- Core that joins a plastic rotor hub to the motor shaft of a bench centrifuge running at up to 10,000 rpm.
- Heights are from the motor's front face, on the shaft's axis.
- Shaft: steel, 2.3 mm, plain, ending 12.0 mm up with a 0.2 mm chamfer. The motor's fixed boss, 10 mm across, ends 2.0 mm up.
- Hub: acetal, moulded round this part. Its underside lies 4.9 mm up. Its central post is 6.2 mm thick at the narrowest and ends 21.4 mm up.
- The finished hub is fitted by a push on the top of that post, and the shaft must set its height.
- Loads: about 16 N mm of motor torque, 8 N of rotating imbalance, and rotors pushed on by hand.
- Spills and ethanol reach the underside.
- Yearly need: 10,000.

Acetal alone would creep and lose its grip on a plain 2.3 mm shaft, so the hub gets a brass core. It is turned from free-cutting bar, and the bore is reamed to 2.28 mm for a 0.02 mm press fit. Over 8.7 mm of grip, the torque asks for only 16 / (π × 2.3² / 2 × 8.7) = 0.2 MPa of friction.

The reamed bore ends 9.0 mm deep at a 2 mm drill hole. The shaft's chamfer stops on that step and sets the hub's height, with 0.9 mm left above the motor's boss. The blind end also keeps acetal out of the bore during moulding.

The stem is 4.2 mm thick, which leaves 1.0 mm of acetal each side in the post. It ends 2 mm below the post's top, so the pressing force soon reaches brass. Knurling, which the program doesn't draw, keys it to the acetal. The 10 mm flange carries the hub when a rotor is pushed on.

Nickel protects the outside. The bore is plugged during plating to keep its size.

The model, in FreeCAD:

```python
"""Hub bush. It is drawn from its flange's underside up, which lies 2.9 mm above the motor's front face.

MOTOR_Z (that front face) and HUB_Z (HUB_FOOT above the hub's underside) are heights in the whole centrifuge.
"""

import FreeCAD as App
import Part
from FreeCAD import Vector

MOTOR_Z = 67.1
SHAFT_L = 12
HUB_Z = 72.5
HUB_FOOT = 0.5
BUSH_D, BUSH_L, BUSH_FLANGE_D, BUSH_FLANGE_T, BUSH_BORE, BUSH_DRILL = 4.2, 16.5, 10, 2, 2.28, 2  # bored as a pinion for this shaft
BUSH_DEPTH = MOTOR_Z + SHAFT_L - (HUB_Z - HUB_FOOT - BUSH_FLANGE_T) - 0.1  # the shaft's chamfer stops on the end of the reamed bore


def make_bush():
    r, drill = BUSH_BORE / 2, BUSH_DRILL / 2
    points = [(r + 0.2, 0), (BUSH_FLANGE_D / 2, 0), (BUSH_FLANGE_D / 2, BUSH_FLANGE_T), (BUSH_D / 2, BUSH_FLANGE_T), (BUSH_D / 2, BUSH_L), (0, BUSH_L),
              (0, BUSH_DEPTH + 1.2), (drill, BUSH_DEPTH + 0.6), (drill, BUSH_DEPTH), (r, BUSH_DEPTH), (r, 0.2)]
    profile = Part.makePolygon([Vector(x, 0, z) for x, z in points + points[:1]])
    return Part.Face(profile).revolve(Vector(0, 0, 0), Vector(0, 0, 1), 360)


result = make_bush()
Part.show(result)
```
